- Side wall of an arc chute: two of them hold a stack of steel plates that split a switch's arc.
- Datum: the chamber's bed, and the middle of the stack's length.
- Seven plates, 1.5 thick and 26 long, with undersides 13, 20, 27, 34, 41, 48 and 55 above the bed. Each has a middle tab 7.9 wide on either side, which must be held fast.
- Above: a barrier's underside at 64. A peg of the cover, 3.8 wide, comes down to 61 above the bed, 6 from the middle toward the terminal, and keeps the chute from moving.
- Sideways: 3.1 between the plates' edges and the chamber wall, including whatever holds the tabs.
- Lengthwise: the barrier's upright wall is 14 from the middle, on the side away from the terminal, and the chamber's end wall is 14.4 from it on the terminal's side. The barrier's bend and the bed's edges are rounded by 1.5.
- It must insulate, and survive brief arcs beside it.
- 9,000 a year.

The wall must not conduct from plate to plate, and it stands right beside the arc. Vulcanised fibre insulates, chars slowly, and is tough enough to have metal tabs staked over it. At 9,000 a year a small compound die pays, so the outline and slots are stamped in one stroke.

The sheet is 1.5 mm thick. That leaves 1.6 mm to the chamber wall, enough for tab heads 1 mm high.

The cheek is 28 mm long, 1 mm past the plates at each end, and 63 mm high, 1 mm less than the space from bed to barrier. Seven slots of 8 x 1.7 mm hold the tabs at a 7 mm pitch, with 5.5 mm between plates. They leave 10 mm of fibre at either side.

A notch in the top edge, 4 mm wide and 3 mm deep, takes the peg, which reaches 2 mm into it, and holds the chute down to within 1 mm and in place lengthwise. The corners are cut off by 1.5 mm.

Two fits need this play. Steel sheet of 1.5 mm can come 0.1 mm thicker, and then wouldn't enter slots of 1.5 mm. Those of 1.7 mm take it, and staking clamps the plates to the cheeks. Fibre swells in damp air by about 1%, which is 0.6 mm in 64 mm, so a cheek that filled its space would keep the cover off its seat. At 63 mm it grows to 63.6 mm, and leaves 0.4 mm for the tolerances of die and mouldings. In dry air the chute can move by 1 mm between bed and cover, but its plates keep their pitch.

The model, in OpenSCAD:

```openscad
// Chute cheek. x runs from the stack's middle toward the terminal; z = 0 lies 16 below the chamber's bed.

$fn = 96;

BED_Z = 16;
CHUTE_X = 38;  // this and CHUTE_RIB_X count from the switch's middle
CHUTE_L = 28;
CHUTE_TOP = 79;  // 1 below the barrier, because fibre swells in damp air
CHEEK_T = 1.5;
ARC_ZS = [for (k = [0:6]) 29 + 7 * k];
ARC_SLOT = 1.7;  // for plates of 1.5, which can come 0.1 thicker
ARC_TAB = 8;
CHUTE_MID = CHUTE_X + CHUTE_L / 2;
CHUTE_RIB_X = 58;  // middle of the cover's peg
CHUTE_NOTCH = [4, 3];

module chamfered_rectangle(size, c) {
    hull() {
        square([size[0] - 2 * c, size[1]], center = true);
        square([size[0], size[1] - 2 * c], center = true);
    }
}

module outline() {
    difference() {
        translate([0, (BED_Z + CHUTE_TOP) / 2])
            chamfered_rectangle([CHUTE_L, CHUTE_TOP - BED_Z], CHEEK_T);
        for (z = ARC_ZS)
            translate([0, z + ARC_SLOT / 2])
                square([ARC_TAB, ARC_SLOT], center = true);
        translate([CHUTE_RIB_X - CHUTE_MID, CHUTE_TOP])
            square([CHUTE_NOTCH[0], 2 * CHUTE_NOTCH[1]], center = true);
    }
}

module chute_cheek() {
    rotate([90, 0, 0])
        linear_extrude(height = CHEEK_T, center = true)
            outline();
}

chute_cheek();
```
